The front of an outdoor zoom camera on a robot's mast is closed by this part, which also holds its round window, 53.8 mm across and 3 mm thick. It meets an aluminium shell 76 mm wide and 80 high with 14 mm corners and 3 mm walls; from the middle of the shell's lower edge, M3 threads lie 31 mm to each side at heights of 7 and 73 mm, and the 38 mm lens is centred at 45 mm and stands 3 mm out of the shell. The joint with the shell gets a bead of flange sealant, and every screw goes in with thread-locking sealant. Rain must stay out, the closed camera must be leak tested through an M4 port, and knocks from branches should not reach the glass; 100 are made a year.

Thickness comes from stacking what lies in front of the shell: 3 mm of lens, 2 mm of air, 3 mm of glass and 1 mm of recess. That makes 9 mm, and the glass lies below the rim where a branch slides past.

The window drops into a 54 mm seat from the front, with 0.1 mm of room all round. A 42 mm opening behind it leaves a 6 mm wide ledge for the sealing adhesive and 2 mm around the lens.

I mill it from 6061 plate, from both sides. The back is hollowed 3 mm deep inside a rim that meets the shell's walls. Four M3 screws sit in 5 mm deep counterbores, so their heads lie below the face, and the front edge is rounded to 3 mm.

The leak test port is an M4 thread at a height of 12 mm. Its edge is 4 mm below the window's seat, so a small screw head can close it without touching the glass.

The part in CadQuery (millimetres):

```python
"""Head camera bezel."""

import cadquery as cq

CAMERA_W = 76
CAMERA_END_T = 9
LENS_Z = 45
HEAD_CAMERA_H = 80
BEZEL_PORT_Z = 12
CLEARANCE = {2.5: 2.9, 3: 3.4, 4: 4.5, 5: 5.5, 6: 6.6, 8: 9}
COUNTERBORE = {2.5: 5.2, 3: 6.2, 4: 7.8, 5: 9.5, 6: 11, 8: 14}


def camera_section(height):
    return (
        cq.Workplane("XY")
        .box(CAMERA_END_T, CAMERA_W, height, centered=(False, True, False))
        .edges("|X")
        .fillet(14)
    )


def camera_corners(height):
    return [(y, z) for y in (-31, 31) for z in (7, height - 7)]


def camera_end(height):
    pocket = (
        cq.Workplane("XY", origin=(0, 0, 5))
        .box(3, 66, height - 10, centered=(False, True, False))
        .edges("|X")
        .fillet(22)
    )
    return (
        camera_section(height)
        .faces(">X")
        .edges()
        .fillet(3)
        .cut(pocket)
        .faces(">X")
        .workplane(origin=(0, 0, 0))
        .pushPoints(camera_corners(height))
        .cboreHole(CLEARANCE[3], COUNTERBORE[3], CAMERA_END_T - 4)
    )


def camera_bezel(height):
    return (
        camera_end(height)
        .faces(">X")
        .workplane(origin=(0, 0, 0))
        .pushPoints([(0, LENS_Z)])
        .cboreHole(42, 54, 4)
    )


result = (
    camera_bezel(HEAD_CAMERA_H)
    .faces(">X")
    .workplane(origin=(0, 0, 0))
    .pushPoints([(0, BEZEL_PORT_Z)])
    .hole(4)
)
```
